Beside the hatch of a transport cart the thin deck needs stiffening, on the left and on the right; one design for both, 600 a year. Each side takes up to 245 N from a bar of the load tray, which runs lengthwise at x 140.

All x are from the cart's middle, y from the middle of its length, and the deck's underside is the height datum.

- The deck's opening ends at x 127, the hatch at x 126. The hatch needs a ledge, and M4 threads at x 119, y ±110.
- The tray's locking screws need M5 threads at x 140, y ±145.
- An upright wall at x 138 may support you from below. Its top is 1.5 mm below the deck's underside, and has notches 14 mm wide and 6 mm deep at y ±145 for the tray's nuts.
- Cross beams stand at y ±162. The battery's strap ends at x 106, the drive wheel starts at x 169. Keep within 20 mm below the deck.

Cables run past on the inner side, and hands reach in there for the battery.

One folded channel can be stiffener, hatch ledge and nut carrier together. I fold it from 1.5 mm DC01, open side down: 54 mm wide, 16 high and 316 long, which fits between the cross beams with 4 mm at each end.

Its back spans x 108 to 162 and is flat between the bends, from x 111 to 159. The tray's bar is over it, the wall at x 138 stands under it, and 15 mm of the flat supports the hatch's edge. The two flanges stiffen deck and opening lengthwise.

The inner flange is where cables and hands pass, so its edge is folded back in an open hem 8 mm deep. The outer one is left plain.

Clinch nuts go into 5.4 mm holes for the hatch and 6.4 mm holes for the tray. All are symmetrical about the middle of the length, so the same rib, turned round, serves the other side. It is spot welded to the deck and then powder coated with it.

CAD program (FreeCAD, mm):

```python
"""Deck rib. Stiffens the deck under a tray batten and makes a ledge for the hatch; the edge beside the hatch is hemmed. It serves either side, turned round.
x = 0 is the rib's own middle, 135 from the cart's; z = 0 is the deck's underside."""

import math

import FreeCAD as App
import Part
from FreeCAD import Vector

SHEET = 1.5  # every bend but the hem's has an inside radius of one thickness
HEM = 8  # on edges that leads or hands pass, open by one thickness
BATTEN_X = 140
TRAY_SCREW_Y = -145  # two screws lock the tray on its four pegs; the deck has nuts for it either way round
CLINCH_HOLE = {3: 4.2, 4: 5.4, 5: 6.4, 6: 8.7}
HATCH_SCREWS = (238, 220)
RIB_X, RIB_WIDE, RIB_HIGH, RIB_LONG = 135, 54, 16, 316
SIDES = (-1, 1)
HATCH_HOLES = [(s * HATCH_SCREWS[0] / 2, e * HATCH_SCREWS[1] / 2) for s in SIDES for e in SIDES]


def bend(centre, radius, start, end):
    """Arc in the XZ plane, between two angles in degrees from +x towards +z."""
    angles = [math.radians(a) for a in (start, (start + end) / 2, end)]
    return Part.Arc(*[centre + Vector(radius * math.cos(a), 0, radius * math.sin(a)) for a in angles])


def holes(diameter, places):
    return [Part.makeCylinder(diameter / 2, SHEET, Vector(x, y, -SHEET)) for x, y in places]


t, half = SHEET, (RIB_WIDE - SHEET) / 2
y = -RIB_LONG / 2
left = Vector(-half + 1.5 * t, y, -2 * t)
right = Vector(half - 1.5 * t, y, -2 * t)
hem = Vector(-half + t, y, 1.5 * t - RIB_HIGH)
hem_end = hem.z + HEM - 1.5 * t

# bends and sheet ends in order round the section; straight lines join them
turns = [
    bend(hem, 1.5 * t, 360, 180),
    bend(left, 2 * t, 180, 90),
    bend(right, 2 * t, 90, 0),
    Part.LineSegment(Vector(half + t / 2, y, -RIB_HIGH), Vector(half - t / 2, y, -RIB_HIGH)),
    bend(right, t, 0, 90),
    bend(left, t, 90, 180),
    bend(hem, t / 2, 180, 360),
    Part.LineSegment(Vector(hem.x + t / 2, y, hem_end), Vector(hem.x + 1.5 * t, y, hem_end)),
]
edges = []
for turn, following in zip(turns, turns[1:] + turns[:1]):
    edges.append(turn.toShape())
    edges.append(Part.LineSegment(turn.EndPoint, following.StartPoint).toShape())

rib = Part.Face(Part.Wire(edges)).extrude(Vector(0, RIB_LONG, 0))
rib = rib.cut(holes(CLINCH_HOLE[5], [(BATTEN_X - RIB_X, e * TRAY_SCREW_Y) for e in SIDES]))
rib = rib.cut(holes(CLINCH_HOLE[4], [(x - RIB_X, y) for x, y in HATCH_HOLES if x > 0]))

result = rib
Part.show(result)
```
